The hollow arm link of a clean-room robot is open below and needs closing, to keep belt dust in. The datum is the shoulder's axis, x toward the elbow, seen from above.

- The link's underside has a recess 2.5 deep: a round end R106 at the shoulder, R76 at x = 340, joined by tangents.
- M3 threads in the recess at (62, −93.9), (280, ±74.6) and (402.5, ±29.2).
- A dish, Ø211 about the shoulder, fills that end of the recess. It stands still while the link turns round it.
- The link turns 3 above a flat turntable; nothing may hang lower than its underside.
- The cover must come off with the arm in place, sliding out over the turntable toward the elbow.
- It carries only its own weight.
- 120 a year.

The way out sets the thickness. The cover drops from its recess and slides through the 3 mm gap, so 2.5 mm sheet passes with 0.25 mm above and below. It also fills the recess flush. Five countersunk M3 screws leave nothing proud.

It is cut by laser from 5052 and anodised like the link; the holes are finished in a jig. The outline stays 0.4 mm inside the recess, which takes up the cutting tolerance.

At the shoulder the edge is a hollow arc of R106.3, a running gap of 0.8 mm round the still dish. That arc meets the tangent sides at a very flat angle and would run out into two long, sharp horns. I cut them off square at x = 35, where they are still about 2.5 mm wide. They then don't bend in handling or catch on the dish.

CAD program (build123d, mm):

```python
"""First link cover."""

import math
from build123d import *

LINK = 340  # between the centres of each link
MAZE_GAP = 0.5  # between the still dish and the recess's round end
COVER_PLAY = 0.8
SHOULDER_R = 108
ELBOW_R = 78
RIM = 2
UNDER_T = 2.5
BOSS_IN = 9
FIRST_COVER_X = 35
CLEAR = {3: 3.4, 4: 4.5, 5: 5.5, 6: 6.6, 8: 9}
CONE = 2.24  # head of ISO 10642, times the thread
DOWN = (Align.CENTER, Align.CENTER, Align.MAX)
OVER = Rot(180, 0, 0)
FACING = {"+x": Rot(0, 90, 0), "-x": Rot(0, -90, 0), "+y": Rot(-90, 0, 0), "-y": Rot(90, 0, 0), "+z": Rot(0, 0, 0), "-z": OVER}


def polar(radius, angle):
    return radius * math.cos(math.radians(angle)), radius * math.sin(math.radians(angle))


def on(points, z, facing="+z"):
    """Places on a level face; their own z looks out of it."""
    return [Pos(x, y, z) * FACING[facing] for x, y in points]


def drilled(places, d, depth):
    with Locations(*places):
        Cylinder(d / 2, depth, align=DOWN, mode=Mode.SUBTRACT)


def countersunk(places, d, depth, deeper=0):
    mouth = CONE * d / 2 + deeper
    drilled(places, CLEAR[d], depth)
    with Locations(*places):
        Cone(CLEAR[d] / 2, mouth, mouth - CLEAR[d] / 2, align=DOWN, mode=Mode.SUBTRACT)


SHIELD_D = 2 * (SHOULDER_R - RIM - MAZE_GAP)


def link_plan(near, far):
    """Two round ends, LINK apart, joined by their tangents."""
    angle = math.degrees(math.acos((near - far) / LINK))
    (x0, y0), (x1, y1) = polar(near, angle), polar(far, angle)
    with BuildSketch() as plan:
        with BuildLine():
            ThreePointArc((x0, y0), (-near, 0), (x0, -y0))
            Line((x0, -y0), (LINK + x1, -y1))
            ThreePointArc((LINK + x1, -y1), (LINK + far, 0), (LINK + x1, y1))
            Line((LINK + x1, y1), (x0, y0))
        make_face()
    return plan.sketch


def flank_bosses(near, far, x):
    slope = math.asin((near - far) / LINK)
    y = round((near - BOSS_IN) / math.cos(slope) - x * math.tan(slope), 1)
    return [(x, -y), (x, y)]


def tip_bosses(angle):
    x, y = polar(ELBOW_R - BOSS_IN, angle)
    return [(LINK + x, -y), (LINK + x, y)]


FIRST_COVER_SCREWS = flank_bosses(SHOULDER_R, ELBOW_R, 62)[:1] + flank_bosses(SHOULDER_R, ELBOW_R, 280) + tip_bosses(25)


def under_plan(near, inset, start=-LINK, end=2 * LINK):
    with BuildSketch() as plan:
        add(link_plan(near - inset, ELBOW_R - inset))
        with Locations(((start + end) / 2, 0)):
            Rectangle(end - start, 2 * near, mode=Mode.INTERSECT)
    return plan.sketch


UNDER_INSET = RIM + COVER_PLAY / 2

with BuildPart() as cover:
    extrude(under_plan(SHOULDER_R, UNDER_INSET, start=FIRST_COVER_X), UNDER_T)
    drilled(on([(0, 0)], UNDER_T), SHIELD_D + 2 * COVER_PLAY, UNDER_T)
    countersunk(on(FIRST_COVER_SCREWS, 0, "-z"), 3, UNDER_T)

result = cover.part
```
